- Job: hold two D-sub plugs inside a boom's joint, so that they mate blind when the aeroplane's tail slides on.
- Bore: 45 mm, in an aluminium collar.
- Datum: the carrier's front face. The backs of the mating flanges stand 8.7 mm ahead of it.
- Plugs: one for power, one for signals, one above the other. Flange 30.8 x 12.5 mm, body 17.5 x 10.5 and 8 deep, two 2.9 mm thread-forming screws 25 mm apart.
- Fixing: one 2.9 x 9.5 mm screw from above through boom and collar, 6 mm behind the face. Its head sits 25 mm from the axis.
- Service: the carrier must come out forwards, so that the motor controller behind it can be changed.
- 60 a year.

A plain disc that fills the bore keeps both plugs square to their mates. I make it 44.7 mm across, so it slides out by hand but cannot tilt far, and 12 mm long. Edges are chamfered by 0.5 mm to enter the collar.

The plugs lie 13.2 mm apart. Their flanges are 12.5 mm high, so this leaves 0.7 mm between them, and still 1.7 mm of wall between the two openings behind. Each opening is 1 mm larger than the plug's body and goes right through for the wires.

One radial screw both places and clocks the carrier. Its 2.3 mm pilot is 8 mm deep and stops 2 mm short of the nearest opening.

PA12 insulates the power contacts and takes thread-forming screws without inserts. Printed from powder, the openings and the cross hole come for nothing, and 60 a year need no mould.

CAD program (OpenSCAD, mm):

```openscad
/*
Socket carrier. One screw places and clocks it; it comes out for a change of the rear controller.

z = 0 is the joint, at the collar's front end, 65.2 mm ahead of the carrier's front face; z points forward and x down.
*/

$fn = 96;
eps = 0.01;

SIDES = [1, -1];
SMALL_SUB = 25;
SUB_FLANGE = 1;
SUB_GAP = 6.7;
SUB_BODY = [7.5, 10.5];
SUB_MATED = SUB_GAP + 2 * SUB_FLANGE;
PILOT = 2.3;
SPIGOT_D = 45;
SPIGOT_L = 55;
// the two connectors inside the collars, one above the other
CARRIER_LIP = 1.5;
CARRIER_PLAY = 0.3;
SOCKET_CARRIER_L = 12;
TAIL_SUB_Z = 6.6;

// Behind a D-sub's flange, which lies on z = 0: room for its body to float, and the holes for its two screws.
module sub_cutout(span, depth) {
    corner = 2;
    translate([0, 0, -depth - eps])
        linear_extrude(depth + 2 * eps) {
            offset(r = corner)
                square([span - SUB_BODY[0] + 1 - 2 * corner, SUB_BODY[1] + 1 - 2 * corner], center = true);
            for (side = SIDES)
                translate([side * span / 2, 0])
                    circle(d = PILOT);
        }
}

// A turned piece from z = start to end, with a lead-in at both ends.
module turned(d, start, end, lead) {
    r = d / 2;
    rotate_extrude()
        polygon([
            [0, start],
            [r - lead, start],
            [r, start + lead],
            [r, end - lead],
            [r - lead, end],
            [0, end]
        ]);
}

SPIGOT_FACE = -SPIGOT_L - CARRIER_LIP;
SOCKET_FACE = SPIGOT_FACE - SUB_MATED;
PLUG_SCREW = SOCKET_FACE - SOCKET_CARRIER_L / 2;  // from the joint
PLUG_SCREW_DEPTH = 8;

d = SPIGOT_D - CARRIER_PLAY;
back = SOCKET_FACE - SOCKET_CARRIER_L;

difference() {
    turned(d, back, SOCKET_FACE, 0.5);

    // in a collar: the power plug, and the signal plug over it
    for (side = SIDES)
        translate([side * TAIL_SUB_Z, 0, SOCKET_FACE])
            rotate([0, 0, 90])
                sub_cutout(SMALL_SUB, SOCKET_CARRIER_L);

    translate([-d / 2 - eps, 0, PLUG_SCREW])
        rotate([0, 90, 0])
            cylinder(d = PILOT, h = PLUG_SCREW_DEPTH + eps);
}
```
